Requirements for the hand-turned lock at the foot of a folding lamp pole. Heights are from the deck on which it presses; the pole's pivot lies 48 mm below.

- The deck has a slot 32.6 mm wide for the pole. Its front corners lie 16 mm ahead of the pivot, and the sleeve must clear them within two turns.
- Pole socket: outside thread, 34.8 mm over crests, 33.2 mm core, 2 mm pitch, three turns from 5 mm up; the socket ends at 12 mm.
- A guide on the pole, 31.5 mm across at 87 mm up and tapering 1° a side, steadies the sleeve's top.
- Folded, the sleeve lies on a floor 19.5 mm from the pole's axis and stops the pole level.
- Locked, it holds 4 N m about the pivot.
- Gripped by bare hands, indoors; 50,000 a year.

Acetal slides well on the socket's thread, and gives enough for a shallow inside thread to strip off a plain core: 0.8 mm on a 16.7 mm radius is a stretch of 4.8 %. That saves an unscrewing mould.

The flange is 39 mm across, as the floor 19.5 mm from the axis demands. On the deck its edge reaches 3.2 mm past the slot on each side, and its front corners bear 10.7 mm ahead of the pivot: 4 N m / 10.7 mm = 370 N. The wide part of the bore is 13 mm deep and the socket ends at 12 mm, so the flange seats first.

One and a half turns raise the flange to 51 mm above the pivot. The deck's corner swings at √(48² + 16²) = 50.6 mm, and clears it.

The sleeve is 97 mm long, to overlap the guide by 10 mm. Twelve flutes give grip; they are 0.5 mm deep at their foot and fade out upward.

The model, in FreeCAD:

```python
"""Lock sleeve. Screws down on the hinge cheeks and locks the pole upright."""

import FreeCAD as App
import Part
from FreeCAD import Vector
from math import radians, tan

PITCH, TOOTH, THREAD_PLAY = 2, 0.9, 0.2  # moulded threads: a tooth's mean width, and the play on the diameter
FLANK = TOOTH - THREAD_PLAY / 2 * tan(radians(30))  # from a tooth to the one that it bears on
PLATFORM_Z = 83
PIVOT_Z = 35
DECK = PLATFORM_Z - PIVOT_Z
LOCK_THREAD = 34.8
LOCK_DEPTH = 0.8
LOCK_FROM = DECK + 4
SLEEVE_D, SLEEVE_H, FLANGE_D, FLANGE_H, FLUTES, FLUTE_Z = 34.5, 97, 39, 13, 12, 24
BUSH_D = 31.5


def slope(angle):
    return tan(radians(angle))


def cone(d, z0, z1, angle):
    """A round feature, d across at z0, that narrows by the draft angle toward z1."""
    h = abs(z1 - z0)
    solid = Part.makeCone(d / 2, d / 2 - h * slope(angle), h, Vector(0, 0, z0), Vector(0, 0, z1 - z0))
    # the seam is turned away from the thread's start on +x
    return solid.rotated(Vector(0, 0, 0), Vector(0, 0, 1), 90)


def thread_turn(d, depth, z):
    """One turn of a moulded 60 degree thread that rises from the height z. It stands depth inward off the diameter d."""
    crest = TOOTH / 2 - depth / 2 * slope(30)
    root = TOOTH / 2 + (depth / 2 + 0.3) * slope(30)
    helix = Part.makeHelix(PITCH, PITCH, d / 2).translated(Vector(0, 0, z))
    profile = Part.makePolygon([
        Vector(d / 2 - depth, 0, z - crest),
        Vector(d / 2 + 0.3, 0, z - root),
        Vector(d / 2 + 0.3, 0, z + root),
        Vector(d / 2 - depth, 0, z + crest),
        Vector(d / 2 - depth, 0, z - crest),
    ])
    return Part.Wire(helix.Edges).makePipeShell([profile], True, True)


top = 4.8 / 2
bottom = top - (SLEEVE_H - FLUTE_Z) * slope(0.6)
x = SLEEVE_D / 2 - 1
outline = Part.makePolygon([
    Vector(x, -bottom, FLUTE_Z),
    Vector(x, bottom, FLUTE_Z),
    Vector(x, top, SLEEVE_H),
    Vector(x, -top, SLEEVE_H),
    Vector(x, -bottom, FLUTE_Z),
])
flute = Part.Face(outline).extrude(Vector(4, 0, 0)).cut(cone(SLEEVE_D + 0.2, SLEEVE_H, FLUTE_Z, -0.55))

p = (
    cone(FLANGE_D, 0, FLANGE_H - 5, 1)
    .fuse(cone(FLANGE_D - 0.9, FLANGE_H - 5, FLANGE_H, 1))
    .fuse(cone(SLEEVE_D, SLEEVE_H, FLANGE_H, -1))
)
for k in range(FLUTES):
    p = p.cut(flute.rotated(Vector(0, 0, 0), Vector(0, 0, 1), (k + 0.5) * 360 / FLUTES))

p = p.cut(cone(LOCK_THREAD + THREAD_PLAY, FLANGE_H, 0, -0.6))  # runs out past the socket's thread, so that the flange seats first
turn = thread_turn(LOCK_THREAD + THREAD_PLAY, LOCK_DEPTH, LOCK_FROM - DECK + 1 - FLANK)
for k in range(3):
    p = p.fuse(turn.translated(Vector(0, 0, k * PITCH)))
p = p.cut(cone(BUSH_D + 0.3, SLEEVE_H, 0, -0.55))

result = p
Part.show(result)
```
